The camera of a small quadcopter sits between two upright plates. At their top a cross piece has to keep them apart and take knocks when the craft lands on its nose.

- The plates' inner faces are 20 mm apart, and each plate is 1.5 mm thick.
- An M2 x 6 screw comes through each plate, both on one axis.
- The plates end about 2.5 mm from that axis, and the piece shouldn't stand out beyond them.
- The screws are undone whenever a plate is changed, so the threads must last.
- It should weigh under 1 g. 300 are needed a year.

A round bar of 4 mm stays inside the plates' 2.5 mm margin and leaves a 1 mm wall round an M2 thread. I choose aluminium 7075-T6: plastic threads would wear with repeated use, and steel would weigh nearly three times as much. The piece comes to π/4 × (4² − 1.6²) × 20 = 211 mm³, about 0.6 g.

It is turned to 20 mm long, which sets the distance between the plates directly. A 1.6 mm hole goes right through, so both threads start from the same bore and stay in line. Each end is tapped 6 mm deep. The screw enters by 6 − 1.5 = 4.5 mm, more than twice its diameter, and can't run out of thread before it clamps. The rims have 0.3 mm chamfers.

The part in CadQuery (millimetres):

```python
"""Cage spacer. Knurled (the knurl isn't modelled), and tapped M2 from both ends."""

import cadquery as cq

BAY = 20  # camera bay, between the cheeks
SPACER_D, SPACER_THREAD = 4, 6
POST_CHAMFER = 0.3

spacer = (
    cq.Workplane("XY")
    .circle(SPACER_D / 2)
    .extrude(BAY)
    .faces("<Z or >Z")
    .edges()
    .chamfer(POST_CHAMFER)
)
spacer = spacer.cut(cq.Workplane("XY").circle(0.8).extrude(BAY))
for z in (0, BAY - SPACER_THREAD):
    spacer = spacer.cut(
        cq.Workplane("XY").workplane(offset=z).circle(1).extrude(SPACER_THREAD)
    )

result = spacer
```
